The front corners of a machine's hood each need an upright, 290 mm from its lower end to the underside of the roof, and the same piece should serve left and right, 80 a year in all. At 20 and 270 mm above the lower end, 40 mm square bars meet it from behind and from the side, each with an M8 button-head screw in its end that is turned with a 5 mm key, and between them hood panels 8 mm thick reach 11.75 mm into the upright. An M8 screw comes 14.5 mm down into its top for the roof, a push-in cap with a 7 mm plug closes the bottom, and the load is only some 100 N of hood.

Slotted 40 x 40 mm aluminium profile does most of this as bought, so the post is sawn from it, drilled and tapped. Its section is the same on all four sides, which makes left and right identical.

The 8.2 mm slots are 12 mm deep. They hold the panels' edges with 0.25 mm to spare at the bottom, and the bars' M8 screw heads sit behind their 3 mm lips. Those heads face into the post, so I drill 5.8 mm holes through it both ways at 20 and 270 mm. The 5 mm key reaches each screw from the opposite side, and no corner brackets are needed.

The profile's 6.8 mm core is tapped M8, 17 mm deep, at the top only. The bottom stays plain for the cap's plug. Strength doesn't decide anything here: 100 N on one M8 screw is about 3 MPa.

The part in CadQuery (millimetres):

```python
"""Brow post."""

import cadquery as cq

PROFILE, SLOT, LIP, SLOT_DEEP, CORE = 40, 8.2, 3, 12, 6.8
HOOD_H = 290


def span(size, middle=0):
    return middle - size / 2, middle + size / 2


SLOT_FLOOR = PROFILE / 2 - SLOT_DEEP  # from a bar's middle


def profile_corners():
    """The outline of the 40 x 40 profile."""
    a, s = PROFILE / 2, SLOT / 2
    side = [(a, -a + 1.5), (a, -s), (a - LIP, -s), (a - LIP, -10), (a - 6.2, -10), (SLOT_FLOOR, -4.2), (SLOT_FLOOR, 4.2), (a - 6.2, 10), (a - LIP, 10), (a - LIP, s), (a, s), (a, a - 1.5)]
    return [(x * c - y * n, x * n + y * c) for c, n in ((1, 0), (0, 1), (-1, 0), (0, -1)) for x, y in side]


def profile_bar(length, key_holes):
    void = PROFILE / 2 - 2 - 12
    pitch = PROFILE / 2 - 2 + 12
    bar = (
        cq.Workplane("XY")
        .polyline(profile_corners()).close()
        .moveTo(0, 0).circle(CORE / 2)
        .rarray(pitch, pitch, 2, 2).rect(void, void)
        .extrude(length)
        .faces(">Z").workplane(origin=(0, 0, 0))
        .hole(8, 17)  # M8
    )
    for plane in ("YZ", "XZ"):  # the key reaches the bars' screws through these
        keys = (
            cq.Workplane(plane)
            .pushPoints([(0, z) for z in key_holes])
            .circle(5.8 / 2)
            .extrude(PROFILE / 2, both=True)
        )
        bar = bar.cut(keys)
    return bar


def make_brow_post():
    return profile_bar(HOOD_H, span(HOOD_H - PROFILE, HOOD_H / 2))


result = make_brow_post()
```
